Between the turning disc of a robot's wrist and the plate of its gripper, this part keeps an 11 mm space in which the foot of the gripper's servo hangs. From the roll axis on the disc's face, the disc is 56 mm across with M3 threads at x = ±19 and y = ±9 mm, whose screws come down through the plate; the servo's case fills x = ±14 mm and y = -12 to 30 mm from 1.2 mm up; and its plug, 9 mm wide, goes in from -y at a height of 5.5 mm. The joint carries about 2 Nm of bending from a 1 kg payload and the hand, and two are needed a year.

The servo reaches 30 mm to one side, beyond the disc, so a closed ring would have to stick out. I leave that side open: the neck is a U, 46 by 38 mm outside with 9 mm corners, which stays inside the disc's edge.

Its two arms are 8.7 mm wide and stand under the four screws, so the clamping force goes straight down through them. At 2 Nm, screws 18 mm apart see about 110 N a pair, which those areas carry easily in PA12. The case has 0.3 mm of room on each side, so the neck never pushes the servo.

The back wall has an arch 14 mm wide and 9.2 mm high for the plug. The 1.8 mm above it still ties the arms together, so the part stays one piece in assembly. Powder printing makes the arch without a second set-up.

CAD program (CadQuery, mm):

```python
"""Hand neck. Stands round the grip servo's foot, with an arch where its plug goes in."""

import cadquery as cq

SERVO = dict(back=12, front=30, w=28)
HAND_DISC_T = 10
PALM_PLATE_Z = 21
PALM_SCREWS = [(x, y) for x in (-19, 19) for y in (-9, 9)]
CLEARANCE = {2: 2.4, 2.5: 2.9, 3: 3.4, 4: 4.5, 5: 5.5, 6: 6.6, 8: 9}


def rounded(length, width, radius, at=(0, 0)):
    return cq.Sketch().push([at]).rect(length, width).reset().vertices().fillet(radius).reset()


def grip_motor_room():
    """The section of the grip servo's case, with room round it."""
    s = SERVO
    return rounded(s["w"] + 0.6, s["back"] + s["front"] + 0.6, 2.5, at=(0, (s["front"] - s["back"]) / 2))


height = PALM_PLATE_Z - HAND_DISC_T
motor_room = cq.Workplane("XY").placeSketch(grip_motor_room()).extrude(height)
arch = cq.Workplane("XY").box(14, 30, height - 1.8, centered=(True, False, False)).translate((0, -30, 0))
screw_holes = cq.Workplane("XY").pushPoints(PALM_SCREWS).circle(CLEARANCE[3] / 2).extrude(height)

neck = (
    cq.Workplane("XY")
    .placeSketch(rounded(46, 38, 9))
    .extrude(height)
    .cut(motor_room)
    .cut(arch)
    .cut(screw_holes)
)

result = neck
```
